This container holds a chemical sample while a sampler heats it and draws off vapour through a rubber septum. Heights are measured down from the top of the mouth.

- Crimp cap: its skirt folds under a flange 20 mm across, whose lower outer edge is 3.6 mm down; 150 N presses a 3 mm septum on to the mouth.
- Plug stopper, 20 mm size with a 13 mm plug: bore 12.6 mm, plug 6 mm deep, with 10 mL left below it.
- Crimper jaws: neck 16.5 mm across at most, 5 mm of it plain.
- Tray hole: 23.5 mm.
- Height 51 mm and mass 11 g at most.
- Stands alone on a 15° slope.
- Gauge pressure 3 bar for an hour, 10 bar once without bursting.
- Goes from 200 °C to a 20 °C bench.
- Contents visible; resists solvents and bleach, and adds nothing to the sample.
- 2 million a year, with no hand finishing.

Sudden cooling from 200 °C and a clean, visible sample point to borosilicate 3.3, which expands little. At 2 million a year I flame-form it from 23 × 1.2 mm drawn tube, so the body needs no shaping, then anneal it.

The closed end comes out no thicker than the tube's wall. A flat 1.2 mm floor, taken as a clamped disc, would see about 55 MPa at 10 bar, so I dish it 1 mm upwards to arch against the pressure. The heel is rounded 2 mm outside and 1.5 mm inside. The dish also leaves a standing ring 19 mm across.

A 35° shoulder drains when inverted. At 46 mm tall, it holds 11.2 mL below the stopper.

The flange top is bevelled at 33°, so the septum seals on a narrow ring about 15 mm across. The underside slopes 15°, deepest at the neck, to take the folded skirt. A 0.8 mm chamfer leads the plug in. Burst strength needs testing.

The part in CadQuery (millimetres):

```python
"""Vial, mouth up: z runs up from the standing ring at 0 to the top of the mouth at HEIGHT."""

from math import atan, cos, radians, tan
import cadquery as cq

BODY_D = 23
HEIGHT = 46
WALL = 1.2  # of the tube
SHOULDER_Z = 31.8  # where the shoulder's slope meets the wall
SHOULDER_ANGLE = 35
SHOULDER_R = 3.5
FLOOR = WALL  # even across the dish
HEEL_R = 2
INNER_HEEL_R = 1.5
DISH_D = 18
DISH_R = 3  # blend into the standing ring
DISH_DEPTH = 1
CROWN_D = 10  # of the dish's flat middle, before blending
CROWN_R = 20  # blend into the middle of the dish
FLANGE_D = 20
FLANGE_H = 3.6
BORE_D = 12.6  # grips the stopper's plug
NECK_D = 15
NECK_R = 2  # blend into the shoulder
RIM_D = 16  # the septum seals just inside this edge
BEVEL_ANGLE = 33
UNDER_ANGLE = 15  # of the face that the cap's skirt is folded under
ROOT_R = 0.8  # between that face and the neck
LEAD_IN = 0.8  # chamfer at the mouth of the bore
RIM_R = 0.8  # fire-polished lip
EDGE_R = 0.3  # of the flange
body_r, neck_r, flange_r, bore_r = BODY_D / 2, NECK_D / 2, FLANGE_D / 2, BORE_D / 2
shoulder_slope = tan(radians(SHOULDER_ANGLE))
inner_shoulder_z = SHOULDER_Z - WALL / cos(radians(SHOULDER_ANGLE))
flange_z = HEIGHT - FLANGE_H
bevel_z = HEIGHT - (flange_r - RIM_D / 2) * tan(radians(BEVEL_ANGLE))
dish_angle = atan(DISH_DEPTH / (DISH_D / 2 - CROWN_D / 2))
inner_crown_r = CROWN_D / 2 + FLOOR * tan(dish_angle / 2)
inner_heel_z = DISH_DEPTH + FLOOR - (body_r - WALL - inner_crown_r) * tan(dish_angle)
OUTSIDE = [
    (0, DISH_DEPTH, 0),
    (CROWN_D / 2, DISH_DEPTH, CROWN_R),
    (DISH_D / 2, 0, DISH_R),
    (body_r, 0, HEEL_R),
    (body_r, SHOULDER_Z, SHOULDER_R),
    (neck_r, SHOULDER_Z + (body_r - neck_r) * shoulder_slope, NECK_R),
    (neck_r, flange_z - (flange_r - neck_r) * tan(radians(UNDER_ANGLE)), ROOT_R),
    (flange_r, flange_z, EDGE_R),
    (flange_r, bevel_z, EDGE_R),
    (RIM_D / 2, HEIGHT, RIM_R),
    (bore_r + LEAD_IN, HEIGHT, RIM_R),
]
INSIDE = [
    (0, DISH_DEPTH + FLOOR, 0),
    (inner_crown_r, DISH_DEPTH + FLOOR, CROWN_R + FLOOR),
    (body_r - WALL, inner_heel_z, INNER_HEEL_R),
    (body_r - WALL, inner_shoulder_z + WALL * shoulder_slope, SHOULDER_R - WALL),
    (bore_r, inner_shoulder_z + (body_r - bore_r) * shoulder_slope, NECK_R + WALL),
    (bore_r, HEIGHT - LEAD_IN, RIM_R),
]

corners = OUTSIDE + INSIDE[::-1]
section = cq.Sketch().polygon([(r, z) for r, z, _ in corners + corners[:1]])
for r, z, blend in corners:
    if blend:
        corner = cq.selectors.NearestToPointSelector((r, z, 0))
        section = section.reset().vertices(corner).fillet(blend)
section = section.reset()

vial = cq.Workplane("XZ").placeSketch(section).revolve(360, (0, 0, 0), (0, 1, 0))

result = vial
```
